A UAV that lands on grass needs a sprung leg between its steering spindle and its nose wheel. The spindle offers a flange of 36 mm with an M8 stud, and a 4 mm dowel 14 mm behind the stud. Measured from that flange's face and axis, the wheel's axle lies 340 mm down and 45 mm back, and the wheel, 104 × 30 mm, runs on the centre line. An axle block 17 mm wide stands beside it, from 17 to 34 mm to the left, with its sole 9 mm from the axle and M4 screws 15 and 30 mm up the leg from the axle. A tuft pulls the tyre back with 100 N at the ground. Twenty a year.

One strip can be leg and spring together, with no pivot or damper to fill with grass. It is 7075-T6, 52 × 6 mm, laser-cut and then rolled.

The tuft's 100 N acts 392 mm below the head and makes 39 N m. Across the stud's 8.2 mm hole that is 149 MPa, about a third of yield.

The strip runs forward, then curls down and back through two bows with mean radii of 98 and 230 mm. The long curve gives the spring its travel, and brings the axle behind the spindle, so the wheel trails. At 98 mm the outer face stretches 3%, which the hard alloy takes cold.

Below the bows it narrows to a tine 20 mm wide, set to the left. The tine starts 17 mm off centre, so it clears the tyre by 2 mm. Radii of 40 mm ease the change of width. Black paint covers the strip.

The part in CadQuery (millimetres):

```python
"""Nose leg."""

import math
import cadquery as cq


def sin(degrees):
    return math.sin(math.radians(degrees))


def cos(degrees):
    return math.cos(math.radians(degrees))


PITCH = 2  # nose up, on its wheels
CLEAR = {3: 3.4, 4: 4.5, 5: 5.5, 6: 6.6, 8: 8.5}  # clearance holes
AXLE_Y = 175
AXLE_Z = -306
MAIN_WHEEL, NOSE_WHEEL = (125, 44, 60, 36), (104, 30, 44, 30)  # tyre diameter and width, hub diameter and width
SPINDLE_Y, STRIP_TOP = -897, -12
STRIP_W, STRIP_T, STRIP_BACK, STRIP_FRONT = 52, 6, 49, 56
STRIP_BOWS, STRIP_FLAT = ((98, 108), (230, 29)), 8  # mean radius and angle of the two bows; the straight between them
TINE, TINE_TAPER, TINE_PAST = (17, 37), (45, 105), 10
AXLE_BLOCK_W = 17
AXLE_BLOCK_H = 9
AXLE_BLOCK_SCREWS = (-15, -30)
STRIP_DOWEL_Y = 14
STRIP_HOLES = (8.2, 4.1)
GROUND_Z = AXLE_Z * cos(PITCH) - AXLE_Y * sin(PITCH) - MAIN_WHEEL[0] / 2
STANCE = cq.Location((0, 0, -GROUND_Z), (1, 0, 0), -PITCH)


def bowed(place, radius, angle):
    """Where a strip goes on after a bow downward: x along it, z out of its top, radius to its top."""
    return place * cq.Location((0, 0, -radius), (0, 1, 0), angle) * cq.Location((0, 0, radius))


def bow(place, edges, thickness, radius, angle):
    part = (
        cq.Workplane("YZ")
        .moveTo(sum(edges) / 2, -thickness / 2)
        .rect(edges[1] - edges[0], thickness)
        .revolve(angle, (0, -radius, 0), (1, -radius, 0))
    )
    return cq.Workplane(obj=part.val().moved(place))


STRIP_PLACE = cq.Location((0, SPINDLE_Y, STRIP_TOP), (0, 0, 1), -90)  # x runs forward along the strip, y to the left


def strip_runs():
    """The starts of the straight between the bows and of the tine, and the tine's length to the axle."""
    between_bows = bowed(cq.Location((STRIP_FRONT, 0, 0)), STRIP_BOWS[0][0] + STRIP_T / 2, STRIP_BOWS[0][1])
    tine = bowed(between_bows * cq.Location((STRIP_FLAT, 0, 0)), STRIP_BOWS[1][0] + STRIP_T / 2, STRIP_BOWS[1][1])
    start, on = [
        (STANCE * STRIP_PLACE * tine * cq.Location((x, 0, -STRIP_T - AXLE_BLOCK_H))).toTuple()[0][2] for x in (0, 1)
    ]
    return between_bows, tine, (NOSE_WHEEL[0] / 2 - start) / (on - start)


def strip_plates():
    """Head, short straight and tine, each in its own plane."""
    half, axle = STRIP_W / 2, strip_runs()[2]
    head = (
        cq.Workplane("XY")
        .moveTo((STRIP_FRONT - STRIP_BACK) / 2, 0)
        .rect(STRIP_FRONT + STRIP_BACK, STRIP_W)
        .extrude(-STRIP_T)
        .edges("|Z and <X")
        .fillet(6)
        .faces(">Z")
        .workplane(origin=(0, 0, 0))
        .pushPoints([(0, 0)])
        .hole(STRIP_HOLES[0])
        .pushPoints([(-STRIP_DOWEL_Y, 0)])
        .hole(STRIP_HOLES[1])
    )
    straight = cq.Workplane("XY").moveTo(STRIP_FLAT / 2, 0).rect(STRIP_FLAT, STRIP_W).extrude(-STRIP_T)
    tine = (
        cq.Workplane("XY")
        .polyline([
            (0, -half),
            (TINE_TAPER[0], -half),
            (TINE_TAPER[1], TINE[0]),
            (axle + TINE_PAST, TINE[0]),
            (axle + TINE_PAST, TINE[1]),
            (TINE_TAPER[1], TINE[1]),
            (TINE_TAPER[0], half),
            (0, half),
        ])
        .close()
        .extrude(-STRIP_T)
        .edges("|Z and >X")
        .fillet(4)
        .edges("|Z")
        .edges(cq.selectors.BoxSelector((1, -STRIP_W, -STRIP_T), (TINE_TAPER[1] + 1, STRIP_W, 0)))
        .fillet(40)
        .faces(">Z")
        .workplane(origin=(0, 0, 0))
        .pushPoints([(axle + x, TINE[0] + AXLE_BLOCK_W / 2) for x in AXLE_BLOCK_SCREWS])
        .hole(CLEAR[4])
    )
    return head, straight, tine


between_bows, tine, _ = strip_runs()
leg, straight_plate, tine_plate = strip_plates()
for place, plate in ((between_bows, straight_plate), (tine, tine_plate)):
    leg = leg.union(cq.Workplane(obj=plate.val().moved(place)))
for place, (radius, angle) in zip(
    (cq.Location((STRIP_FRONT, 0, 0)), between_bows * cq.Location((STRIP_FLAT, 0, 0))), STRIP_BOWS
):
    leg = leg.union(bow(place, (-STRIP_W / 2, STRIP_W / 2), STRIP_T, radius + STRIP_T / 2, angle))

result = leg
```
